- Turns the latch of a vacuum oven's door, and is the grip for pulling the door open with one hand.
- Datum: the latch spindle's axis, 2.6 mm in front of the door's face.
- The steel spindle reaches 28 mm forward from the datum. It is 10 mm across, with two flats 7 mm apart over its last 12 mm, and a groove 3 mm wide and 1 mm deep that starts at 8 mm. The two must never come apart.
- A wave washer, 18 mm across, lies round the spindle behind the handle and pushes it forward with 70 N.
- It hangs down when latched and turns 90° to open. Latching takes about 0.7 N m; the hand's force may be 30 N at most, 100 mm from the axis, turning or pulling.
- The spindle leads into a warm door; the grip must stay comfortable to hold.
- Wiped with alcohol. Ten openings a working day.
- 1,200 a year.

Bakelite suits a grip on a warm metal spindle: it conducts little heat and does not soften. It is pressed over the finished spindle, so it fills the flats, which carry the turning force, and the groove, which stops it pulling off. The washer's 70 N and a pull of 30 N shear the ring in the groove by only 100 / (π x 9.9 x 3) = 1.1 MPa.

The hub is 20 mm square. It leaves 5 mm of bakelite round the spindle and covers the 18 mm washer.

The bar is 20 mm wide and 9 mm thick, and reaches 110 mm below the axis. At 100 mm, latching takes about 7 N. Behind the bar, 32 mm to the door leaves room for fingers, and a toe at the end keeps them from slipping off.

Pulling is the harder load: 30 N x 84 mm / (20 x 9² / 6) = 9 MPa, low for bakelite. A 6 mm radius eases the corner between hub and bar. The sides slope 1° from the middle, where the mould parts.

The part in build123d (millimetres):

```python
"""Handle. A square hub, a flat bar and a toe, moulded over the spindle; the mould parts down its middle."""

from math import radians, tan
from build123d import *

RIGHT = (1, 0, 0)
REAR = (0, 1, 0)
DOWN = (0, 0, -1)
PITCH = {4: 0.7, 5: 0.8, 6: 1, 8: 1.25, 10: 1, 12: 1, 14: 1.5, 16: 1.5, 18: 1, 20: 1.5}  # ISO 261: coarse to M8, fine above
DOOR_D = 30
DOOR_Y = -63
ROSE_T = 2
HANDLE_W, HANDLE_L, HANDLE_REACH, HANDLE_T, HANDLE_TOE, HANDLE_THROAT = 20, 120, 39, 9, 18, 6
WAVE_ROOM = 0.6
HANDLE_Y = DOOR_Y - ROSE_T - WAVE_ROOM
SPINDLE_D, SPINDLE_FLATS, SPINDLE_GRIP, SPINDLE_TAP = 10, 7, 28, (5, 9, 12)  # tapped holes: size, depth of thread and of drill
STOP_PIN_D = 3
STOP_SECTOR = 4
LATCH_PIN_Y = DOOR_Y + DOOR_D - STOP_SECTOR + STOP_PIN_D / 2
CAM_Y = -22
CAM_T = 8
CAM_SEAT, SPINDLE_END = HANDLE_Y - CAM_Y, HANDLE_Y - CAM_Y - CAM_T + 0.2
SPINDLE_KEYS = [(SPINDLE_FLATS, SPINDLE_END, CAM_SEAT), (SPINDLE_FLATS, SPINDLE_GRIP, SPINDLE_GRIP - 12)]  # flats: across, end, shoulder


def aim(at, way, x=None):
    """A place whose z axis points along way."""
    return Location(Plane(origin=at, z_dir=way, x_dir=x or (REAR if way[0] else RIGHT)))


def section(points, plane=Plane.XZ):
    """A closed outline; on XZ it is the (radius, z) profile of a turned piece."""
    with BuildSketch(plane) as outline:
        with BuildLine():
            Polyline(*points, close=True)
        make_face()
    return outline.sketch


def drilled(d, depth):
    """A blind hole down from the origin, with the point that a drill of 140 degrees leaves."""
    with BuildPart() as hole:
        revolve(section([(0, 0), (d / 2, 0), (d / 2, -depth), (0, -depth - d / 2 * tan(radians(20)))]), Axis.Z)
    return hole.part


def tapped(d, thread_depth, drill_depth):
    """A blind tapped hole down from the origin, its mouth countersunk."""
    with BuildPart() as hole:
        revolve(section([(0, 0), (d / 2 + 0.25, 0), (d / 2, -0.25), (d / 2, -thread_depth), (0, -thread_depth)]), Axis.Z)
        add(drilled(d - PITCH[d], drill_depth))
    return hole.part


def flats(across, end, shoulder):
    """What the cutter takes from both sides of a shaft along z."""
    with BuildPart() as cuts:
        with Locations((0, 0, (end + shoulder) / 2)), GridLocations(2 * across, 0, 2, 1):
            Box(across, 4 * across, abs(end - shoulder))
    return cuts.part


def make_latch_spindle():
    """z = 0 at the handle's hub. Flats key it into the handle and the cam."""
    r, screw_hole = SPINDLE_D / 2 - 0.03, tapped(*SPINDLE_TAP)
    with BuildPart() as spindle:
        nose, groove = [(0, SPINDLE_END), (r - 0.5, SPINDLE_END), (r, SPINDLE_END + 0.5)], [(r, 8), (r - 1, 8), (r - 1, 11), (r, 11)]
        revolve(section([*nose, *groove, (r, SPINDLE_GRIP), (0, SPINDLE_GRIP)]), Axis.Z)
        for key in SPINDLE_KEYS:
            add(flats(*key), mode=Mode.SUBTRACT)
        with Locations(aim((0, 0, SPINDLE_END), DOWN)):
            add(screw_hole, mode=Mode.SUBTRACT)
        with Locations(aim((0, 0, HANDLE_Y - LATCH_PIN_Y), REAR)):
            Hole(STOP_PIN_D / 2)
    return spindle.part


top, bottom, back = HANDLE_W / 2, HANDLE_W / 2 - HANDLE_L, HANDLE_REACH - HANDLE_T
with BuildPart() as handle:
    with BuildSketch(Plane.YZ) as side:
        toe = [(bottom, HANDLE_REACH - HANDLE_TOE), (bottom + 5, HANDLE_REACH - HANDLE_TOE), (bottom + 6, back)]
        Polygon((top, 0), (top, HANDLE_REACH), (bottom, HANDLE_REACH), *toe, (-top, back), (-top, 0), align=None)
        fillet(side.vertices().filter_by(lambda v: v.Y > back + 1 or v.X < -HANDLE_W), 2)
        fillet(side.vertices().sort_by_distance((-top, back, 0))[0], HANDLE_THROAT)
    extrude(amount=HANDLE_W / 2, both=True, taper=1)
    fillet(handle.edges().filter_by(lambda edge: abs(edge.center().X) > top - 0.1 and edge.center().Z > 1), 1.5)
    add(make_latch_spindle(), mode=Mode.SUBTRACT)

result = handle.part
```
